- Supports the outer end of a switch's handle shaft, stops the lever at both ends of travel and lets a padlock hold it at OFF.
- Datum: shaft axis on the box's side face; u toward the top end, v toward the cover, w outward.
- Box: M5 screws at u−79.5 and 70.5, v−17 and 3.
- Shaft end: 9 mm diameter, up to w32.
- Lever: w24.1 to 28.1, edges 12 mm either side of its centre line out to 30 mm. Centre line at 150° at OFF and 66° at ON, from u toward v.
- Lever's padlock slot at OFF: 10 x 18 mm, long side along v, centre 43 mm out at 130°. Shackles 8 to 9.5 mm must pass the cover's edge, which stands out to w5.
- The grip starts 62 mm out. At OFF its underside is at v21.9 over u−68.
- Load: 150 N on the grip, up to 128 mm out.
- 50,000 a year, indoors.

One strip of 2.5 mm S235, bent like a hat, does all three jobs. Its feet take the four M5 screws and its top lies at w28.5, 0.4 mm outside the lever. A 9.2 mm hole carries the shaft.

For stops I draw two collars, 10 mm in diameter and 3 mm deep, out of the same sheet. They overlap the lever's edge by 2.6 mm and meet it 20 mm from the axis. There, 150 N at 128 mm becomes 960 N. The collar's ring has 34 mm² of section, so the mean shear is 28 MPa.

The lock plate is part of a disc of 56 mm radius, which stays inside the start of the grip. Its slot matches the lever's 10 x 18 mm, so a shackle can tilt past the cover's edge.

The part comes from a progressive die: the collars are drawn while the strip is flat, then feet and legs are bent. It is tumbled and zinc-plated.

The part in CadQuery (millimetres):

```python
"""Guard."""

import cadquery as cq
from math import cos, radians, sin, sqrt

BOX_W = 145
WALL = BOX_W / 2
SHACKLE_D = 9.5  # 3/8 in padlock
HANDLE_RISE = 30
THROW = 84
LEVER_HUB = 12
LOCK_R, LOCK_ANGLE = 43, 20  # middle of the padlock slot, from the lever's centre line
LOCK_SLOT = 8  # between its centres; it stands square to the cover, so that a shackle tilts in it and clears the skirt
GUARD_T, GUARD_X, GUARD_R, GUARD_LEGS, GUARD_FOOT = 2.5, 101, 56, (-68, 59), 20
GUARD_LOW, GUARD_HIGH, GUARD_LIP, POST_D, POST_H, POST_AT = -26, 12, 17, 10, 3, 20
GUARD_SCREWS = [(y, z) for y in (GUARD_LEGS[0] - 11.5, GUARD_LEGS[1] + 11.5) for z in (-17, 3)]
SPIGOT_D = 9


def polar(r, angle):
    return r * cos(radians(angle)), r * sin(radians(angle))


def turned(point, angle):
    x, y = point
    c, s = polar(1, angle)
    return x * c - y * s, x * s + y * c


def stop_posts():
    """The two drawn collars of the guard that the lever meets at OFF and at ON."""
    side = LEVER_HUB + POST_D / 2
    return [turned((POST_AT, side), 180 - HANDLE_RISE), turned((POST_AT, -side), 180 - HANDLE_RISE - THROW)]


(near, far), mid, high = GUARD_LEGS, GUARD_T / 2, GUARD_X - WALL
top = high + GUARD_T
inner_bends = "|Y and (not (<X or >X or <Z or >Z))"

hat = [
    (near - GUARD_FOOT, 0), (near + mid, 0), (near + mid, high), (far - mid, high), (far - mid, 0), (far + GUARD_FOOT, 0),
    (far + GUARD_FOOT, GUARD_T), (far + mid, GUARD_T), (far + mid, top), (near - mid, top), (near - mid, GUARD_T),
    (near - GUARD_FOOT, GUARD_T),
]
guard = (
    cq.Workplane("XZ", origin=(0, GUARD_LOW, 0))
    .polyline(hat).close()
    .extrude(GUARD_LOW - GUARD_HIGH)
    .edges(inner_bends).fillet(GUARD_T)
    .edges("|Y and (<Z or >Z) and (not (<X or >X))").fillet(2 * GUARD_T)
)

# lock plate
plate_y = GUARD_HIGH - 3
plate_x = sqrt(GUARD_R**2 - plate_y**2)
lock_plate = (
    cq.Workplane("XY", origin=(0, 0, high))
    .moveTo(-plate_x, plate_y)
    .threePointArc((0, GUARD_R), (plate_x, plate_y))
    .close()
    .pushPoints([polar(LOCK_R, 180 - HANDLE_RISE - LOCK_ANGLE)])
    .slot2D(LOCK_SLOT + SHACKLE_D + 0.5, SHACKLE_D + 0.5, 90)
    .extrude(GUARD_T)
)

# the far leg is taller
far_leg = (
    cq.Workplane("XZ", origin=(0, GUARD_HIGH, 0))
    .polyline([(far - 10, high), (far - mid, high), (far - mid, 12), (far + mid, 12), (far + mid, top), (far - 10, top)])
    .close()
    .extrude(GUARD_HIGH - GUARD_LIP)
    .edges(inner_bends).fillet(GUARD_T)
    .edges("|Y and >X and >Z").fillet(2 * GUARD_T)
)

# lip under the grip
lip = (
    cq.Workplane("YZ", origin=(near - mid, 0, 0))
    .polyline([(GUARD_HIGH, 12), (GUARD_HIGH, high - 4), (GUARD_LIP, high - 4), (GUARD_LIP, high + 7),
               (GUARD_LIP + 3.5, high + 8), (GUARD_LIP + 3.5, 12)])
    .close()
    .extrude(GUARD_T)
)

posts = cq.Workplane("XY", origin=(0, 0, high)).pushPoints(stop_posts()).circle(POST_D / 2).extrude(-POST_H)

guard = (
    guard.union(lock_plate).union(far_leg).union(lip).union(posts)
    .copyWorkplane(cq.Workplane("XY", origin=(0, 0, high + 10)))
    .pushPoints(stop_posts()).hole(POST_D - GUARD_T)
    .pushPoints([(0, 0)]).hole(SPIGOT_D + 0.2)
    .pushPoints(GUARD_SCREWS).hole(5.5)
)

result = guard
```
